In a pallet robot's lift, an upright ball screw carries the whole load. This part holds the screw's bearings in the lift's base and carries its brake. We build 300 a year.

Heights are from the base's top face, on the screw's axis.

- Base: 24 mm thick, bore 62 mm, six M6 threads evenly on a 112 mm circle.
- Two angular-contact bearings, 20 x 47 x 14 mm, fill the height from -28 to 0.
- Brake: stands at +6, held by three long M6 screws into every second thread. Its 100 mm disc rubs on this part; torque 16 N m.
- A 27 mm spacer on the screw passes below the bearings. A pulley, 68 mm across, begins at -42.
- Thrust: 6.2 kN down in use, 12 kN at the motor's peak.

Everything here is round and on one axis, so it is turned from C45, which also gives the brake disc a hard-wearing steel face.

The thrust runs down through the bearings onto an inner lip, 6 mm thick with a 41 mm bore. At 12 kN the lip's seat of 415 mm² sees 29 MPa. From there the load goes up the 62 mm spigot into a 132 mm flange that rests on the base, so no screw carries it.

The spigot ends at -34, 8 mm above the pulley. A groove for a circlip, just over the upper bearing, keeps the pair in. The flange is 6 mm thick, which brings the brake to its height. Three of its holes are countersunk, so the housing is fixed before the brake covers it; the other three pass the brake's screws.

Countersinks for flush heads, 13.4 mm across, would reach 0.7 mm under the rim of the brake's disc, and a head that stands proud there would score the disc. So the countersinks go 0.3 mm deeper, to 14 mm across, and the heads lie below the face that the disc rubs on. Their edges, which now reach 1.2 mm under the rim, are broken by 0.2 mm.

CAD program (FreeCAD, mm):

```python
"""Screw housing. Holds the screw's pair of bearings; the brake's disc rubs on its top.
Heights count from the ground: the base's top face lies at z = 100."""

import math
import FreeCAD as App
import Part
from FreeCAD import Vector

FLOOR_Z, FLOOR_T = 20, 6
FLOOR_TOP = FLOOR_Z + FLOOR_T
TUBE_H = 40
TUBE_TOP = FLOOR_TOP + TUBE_H
FIT = 0.04  # play of a spigot, taken off the shaft
LIFT_PAD_T = 10
BASE_Z = TUBE_TOP + LIFT_PAD_T
BASE_T = 24
BASE_TOP = BASE_Z + BASE_T
HOUSING_D, HOUSING_T, HOUSING_SPIGOT, HOUSING_LOW, HOUSING_LIP, BRAKE_PCD = 132, 6, 62, 66, 41, 112
SCREW_BEARING = (20, 47, 14)  # 7204 B, in an H7 bore
BORE_GROOVE, BORE_SLOT = 49.5, 1.85  # DIN 472, 47 x 1.75
SPACER_L = 6
BEARING_Z, BRAKE_Z = HOUSING_LOW + SPACER_L, BASE_TOP + HOUSING_T
CLEAR = {3: 3.4, 4: 4.5, 5: 5.5, 6: 6.6, 8: 9, 10: 11}
SINK = {3: 6.72, 4: 8.96, 6: 13.44}
HEAD_BELOW, SINK_BREAK = 0.3, 0.2  # the brake's disc passes over the countersinks: their heads lie below its face, and their edges are broken
LEAD_IN = 0.5


def polar(diameter, angles):
    return [(diameter / 2 * math.cos(math.radians(a)), diameter / 2 * math.sin(math.radians(a))) for a in angles]


HOUSING_HOLES, BRAKE_HOLES = polar(BRAKE_PCD, (30, 150, 270)), polar(BRAKE_PCD, (90, 210, 330))


def drill(body, d, depth, places, z=0):
    """Cuts holes into the body, down from each place (x, y) at height z."""
    for x, y in places:
        body = body.cut(Part.makeCylinder(d / 2, depth, Vector(x, y, z - depth)))
    return body


def sink(body, d, across, depth, places, z=0):
    """Cuts cones into the body, from the width across at height z down to d."""
    for x, y in places:
        body = body.cut(Part.makeCone(d / 2, across / 2, depth, Vector(x, y, z - depth)))
    return body


def countersink(body, m, depth, places, z=0, below=0):
    """Holes for ISO 10642 screws, whose heads lie that far below the face."""
    across = SINK[m] + 2 * below
    body = drill(body, CLEAR[m], depth, places, z)
    return sink(body, CLEAR[m], across, (across - CLEAR[m]) / 2, places, z)


def turned(*corners):
    """A body of revolution about z. Corners: (diameter, z), or (diameter, z, chamfer)."""
    points = [Vector(c[0] / 2, 0, c[1]) for c in corners]
    outline = []
    for k, (corner, point) in enumerate(zip(corners, points)):
        beside = (points[k - 1], points[(k + 1) % len(points)])
        outline += [point + (p - point).normalize() * corner[2] for p in beside] if len(corner) > 2 else [point]
    half = Part.Face(Part.makePolygon(outline + [outline[0]]))
    return half.revolve(Vector(0, 0, 0), Vector(0, 0, 1), 360)


GROOVE_Z = BEARING_Z + 2 * SCREW_BEARING[2]

bore, spigot = SCREW_BEARING[1], HOUSING_SPIGOT - FIT
mouth = SINK[6] + 2 * (HEAD_BELOW + SINK_BREAK)
housing = turned((HOUSING_LIP, HOUSING_LOW), (spigot, HOUSING_LOW, 1), (spigot, BASE_TOP), (HOUSING_D, BASE_TOP, LEAD_IN), (HOUSING_D, BRAKE_Z, LEAD_IN), (bore, BRAKE_Z, LEAD_IN),
                 (bore, GROOVE_Z + BORE_SLOT), (BORE_GROOVE, GROOVE_Z + BORE_SLOT), (BORE_GROOVE, GROOVE_Z), (bore, GROOVE_Z), (bore, BEARING_Z), (HOUSING_LIP, BEARING_Z))
housing = countersink(housing, 6, HOUSING_T, HOUSING_HOLES, BRAKE_Z, HEAD_BELOW)
housing = sink(housing, CLEAR[6], mouth, (mouth - CLEAR[6]) / 4, HOUSING_HOLES, BRAKE_Z)  # a flatter cone breaks their edges
housing = drill(housing, CLEAR[6], HOUSING_T, BRAKE_HOLES, BRAKE_Z)

result = housing
Part.show(result)
```
